A drone's elevator is in two halves that come off with the stabiliser. This part ends each half and must pick up its drive again whenever the tail is plugged on, with no slack.

Datum: hinge line, at this part's inner face; x is aft.

- Width available, inner face to elevator: 8.4 mm.
- Drive bar: 3 mm square, on the hinge line, running almost through the width.
- Driver, 0.4 mm inboard: a hollow facing outward, from x 4 to 25 mm, 5.4 mm high at the front and 1.8 mm at the rear, with springy walls.
- Elevator: 3 mm thick at its trailing edge, x 36; bonded on, with a 3.1 mm hole, 19 mm deep, at x 12.
- Nothing beyond 5 mm ahead of the hinge.
- Torque at servo stall: 0.28 N·m.
- Outdoors; 4,000 a year.

A square bar needs clearance to slide on, and that clearance would become slack at the trailing edge. So the bar only locates the part, in a 3.2 mm socket with a flared mouth, and the turning is done further from the hinge.

Two dogs reach 5 mm inboard into the driver's hollow, 7 and 21 mm behind the hinge. Each is 0.04 mm too thick on each side, so it wedges between the springy walls. Their tips are bevelled to find the way in. If the rear dog took the whole stall torque alone, it would carry 0.28 / 0.021 = 13 N, or about 18 MPa at its root.

The body is a wedge, round-nosed 4.5 mm ahead of the hinge and 3 mm thick at the trailing edge. I core it from the inner face, leaving a 1.5 mm web against the elevator. A 3 mm prong, 18 mm long, runs into the elevator so that the joint isn't glue alone.

ASA moulds these small features cleanly and tolerates sun.

The part in build123d (millimetres):

```python
"""Elevator root. Glued to an elevator. As the stabiliser goes on, it slides onto the square coupler, and its two dogs wedge between the driver's springy walls, which turn it without lash.

Drawn for the left side. The origin is on the hinge line in the drone's middle: x points forward, y outboard, and the inner face is at y = 51.6.
Only ELEVATOR_X and the x values in STAB and PRONG count from the wing's leading edge."""

import math
from bisect import bisect
from build123d import *

GLUE = 0.1  # gap of a glue line
EDGE = 3
PLATE_WEB = 1.5
TAIL_JOINT_Y = 51.5
TAIL_BAND = 8.5
STAB = [(TAIL_JOINT_Y + TAIL_BAND, -626, -786, 16), (220, -663, -786, 12)]
COUPLER = 3
FITTING_R, PRONG = 4.5, (-762, 3, 18)  # nose of driver and elevator root; prong's x, diameter, length
RIB_CORE = [(-25, 0.9, 0.3), (-4, 2.7, 0.8)]  # x from the hinge line, half height, corner radius
DRIVE_DOGS = [(-22, -20), (-8, -6)]
DOG_L = 5
DOG_GRIP = 0.04
SOCKET_PLAY = 0.2
ELEVATOR_X = -750


def outline(corners, plane=Plane.XY):
    """A face through corners (u, v) or (u, v, radius)."""
    with BuildSketch() as sketch:
        with BuildLine():
            Polyline(*[c[:2] for c in corners], close=True)
        make_face()
        for u, v, radius in (c for c in corners if len(c) > 2):
            fillet(sketch.vertices().sort_by_distance((u, v, 0))[0], radius)
    face = sketch.face()
    return plane * (face if face.normal_at().Z > 0 else -face)


def both_sides(half, flip=1):
    """Corners with their mirror images; flip is the coordinate that changes sign."""
    return [*half, *(tuple(-v if k == flip else v for k, v in enumerate(c)) for c in reversed(half))]


def inset(corners, by):
    """The corners of an outline whose sides are all moved inward."""
    points = [Vector(c[:2]) for c in corners]
    hand = math.copysign(1, sum(a.cross(b).Z for a, b in zip(points, points[1:] + points[:1])))
    moved = []
    for k, corner in enumerate(corners):
        come, go = (points[k] - points[k - 1]).normalized(), (points[(k + 1) % len(points)] - points[k]).normalized()
        at = points[k] + Vector(0, 0, hand).cross(come + go) * (by / (1 + come.dot(go)))
        moved.append((at.X, at.Y, *(r - by * math.copysign(1, hand * come.cross(go).Z) for r in corner[2:])))
    return moved


def prism(corners, axis, start, end, draft=0):
    """Corners (y, z), (x, z) or (x, y), drawn along the axis "x", "y" or "z"; it narrows by draft toward its end."""
    planes = [{"x": Plane.YZ.offset(at), "y": Plane.XZ.offset(-at), "z": Plane.XY.offset(at)}[axis] for at in (start, end)]
    if not draft:
        return Solid.extrude(outline(corners, planes[0]), planes[1].origin - planes[0].origin)
    ends = corners, inset(corners, abs(end - start) * math.tan(math.radians(draft)))
    return Solid.make_loft([outline(c, plane).outer_wire() for c, plane in zip(ends, planes)], ruled=True)


def oblong(u0, u1, v0, v1, radius=0):
    return [(u, v, radius) if radius else (u, v) for u, v in ((u0, v0), (u1, v0), (u1, v1), (u0, v1))]


def rod(d, start, way, length, draft=0):
    plane = Plane(start, z_dir=way)
    return Solid.make_cone(d / 2, d / 2 - length * math.tan(math.radians(draft)), length, plane) if draft else Solid.make_cylinder(d / 2, length, plane)


def station(rows, x):
    """The row at x, on curves that pass through the given rows and never overshoot them."""
    rates = [[(v - u) / (b[0] - a[0]) for u, v in zip(a, b)] for a, b in zip(rows, rows[1:])]
    slopes = [rates[0], *([2 * p * q / (p + q) if p * q > 0 else 0 for p, q in zip(a, b)] for a, b in zip(rates, rates[1:])), rates[-1]]
    k = min(max(bisect([r[0] for r in rows], x) - 1, 0), len(rows) - 2)
    h = rows[k + 1][0] - rows[k][0]
    t = (x - rows[k][0]) / h
    return [(1 + 2 * t) * (1 - t) ** 2 * a + t * (1 - t) ** 2 * h * p + t * t * (3 - 2 * t) * b + t * t * (t - 1) * h * q for a, b, p, q in zip(rows[k], rows[k + 1], slopes[k], slopes[k + 1])]


def elevator_rib(start, end, widest):
    """A round-nosed rib of the elevator's section, about the hinge line. It narrows from widest to its ends and is cored from start."""
    edge = STAB[0][2] - ELEVATOR_X
    with BuildPart() as rib:
        add([prism(both_sides([(edge, EDGE / 2, 0.8), (FITTING_R, FITTING_R + 0.5, FITTING_R - 0.2)]), "y", widest, y, 0.6) for y in (start, end) if y != widest])
        add(prism(both_sides(RIB_CORE), "y", start, end - math.copysign(PLATE_WEB, end - start), 0.6), mode=Mode.SUBTRACT)
    return rib.part


def coupler_socket(start, end, play, draft=0):
    return prism(oblong(*(way * (COUPLER + play) / 2 for way in (-1, 1, -1, 1))), "y", start, end, draft)


start, end = TAIL_JOINT_Y + GLUE, STAB[0][0]
with BuildPart() as root:
    add(elevator_rib(start, end, start))
    add([*(coupler_socket((start + end) / 2, y, SOCKET_PLAY, -0.6) for y in (start, end)), coupler_socket(start, start + 0.5, SOCKET_PLAY + 1, 45)], mode=Mode.SUBTRACT)
    for rear, front in DRIVE_DOGS:
        wall = station([c[:2] for c in RIB_CORE], front)[1] + 0.5
        add(prism(oblong(rear - 0.1, front + 0.1, -wall, wall), "y", end - 1, start, 0.6))
        dog = both_sides([(x, station([c[:2] for c in RIB_CORE], x)[1] + DOG_GRIP) for x in (rear + 0.1, front - 0.1)])
        add([prism(dog, "y", start, start - DOG_L + 1, 0.6), prism(inset(dog, 0.05), "y", start - DOG_L + 1, start - DOG_L, 25)])
    add(rod(PRONG[1], (PRONG[0] - ELEVATOR_X, end, 0), (0, 1, 0), PRONG[2], 0.6))

result = root.part
```
